A small spring-applied brake sits round a motor shaft in a robot arm, and this part carries it from below. Datum: the brake's seat, z = 0, on the shaft's axis.

The brake is 48 mm across. It has a 25.96 mm pilot, 2 mm long, and three M3 threads at radius 19 (30, 150, 270°), and must run true to the shaft. Four spacers come down to z = 0 at x = ±14, y = ±28. Each ends in a 4.97 mm spigot, 2.5 mm long, with an M3 thread in it.

Brake torque is 0.6 N m. A belt runs at z = -8. Fixed posts, their sides left as cast, stand 33.4 mm from the axis in y, and a block 27.8 mm away in x; the whole unit shifts 2 mm each way in x for belt tension, and the play of its screws lets it sit up to 0.5 mm off in y. Dry, slightly oily air. Two per robot, 3,000 a year.

The loads are tiny: 0.6 N m on spacers 31.3 mm from the axis is about 5 N each. Position matters more, so the part is a flat plate with accurate holes. At 3,000 a year laser cutting beats a stamping tool, since the holes must be finished afterwards anyway.

Mild steel, 3 mm thick, is just more than the 2.5 mm spigots, so the screws' washers clamp the plate and not the spigot. Plate, washer and screw head stay about 3 mm above the belt.

The outline is 49 x 64 mm with 9 mm corners. In x it just covers the brake and keeps 1.3 mm from the block at the end of the shift. In y it passes the posts by 1.4 mm. The unit's play takes 0.5 mm of that, which leaves 0.9 mm for the cast posts to vary. A length of 66 mm would pass them by only 0.4 mm, and the play alone would use that up. At 64 mm there is 1.5 mm of steel outside the spacer holes.

The centre hole is cut 0.6 mm small and bored to 26 mm. The four spacer holes are reamed to 5 mm. Together they pass the spacers' position on to the brake. Zinc plating protects the steel.

The part in CadQuery (millimetres):

```python
"""Brake plate. Hangs under a motor plate, and centres the brake that stands on it. Here z = 0 is the plate's underside; the brake's seat is at z = 3."""

import cadquery as cq

CLEARANCE = {3: 3.4, 4: 4.5, 5: 5.5, 6: 6.6, 8: 8.4}
BRAKE_BOLT_R = 19
BRAKE_PILOT = (26, 2)
BRAKE_PLATE, BRAKE_PLATE_SIZE = 3, (49, 64)  # the length passes the cast posts by 1.4 at each end
SPACERS = [(x, y) for x in (-14, 14) for y in (-28, 28)]
SPACER_FOOT = (5, 2.5)

plate = (
    cq.Workplane("XY")
    .rect(*BRAKE_PLATE_SIZE)
    .extrude(BRAKE_PLATE)
    .edges("|Z")
    .fillet(9)
    .faces(">Z")
    .workplane(origin=(0, 0, 0))
    .tag("seat")
    .hole(BRAKE_PILOT[0])
    .workplaneFromTagged("seat")
    .polarArray(BRAKE_BOLT_R, 30, 360, 3)
    .hole(CLEARANCE[3])
    .workplaneFromTagged("seat")
    .pushPoints(SPACERS)
    .hole(SPACER_FOOT[0])
)

result = plate
```
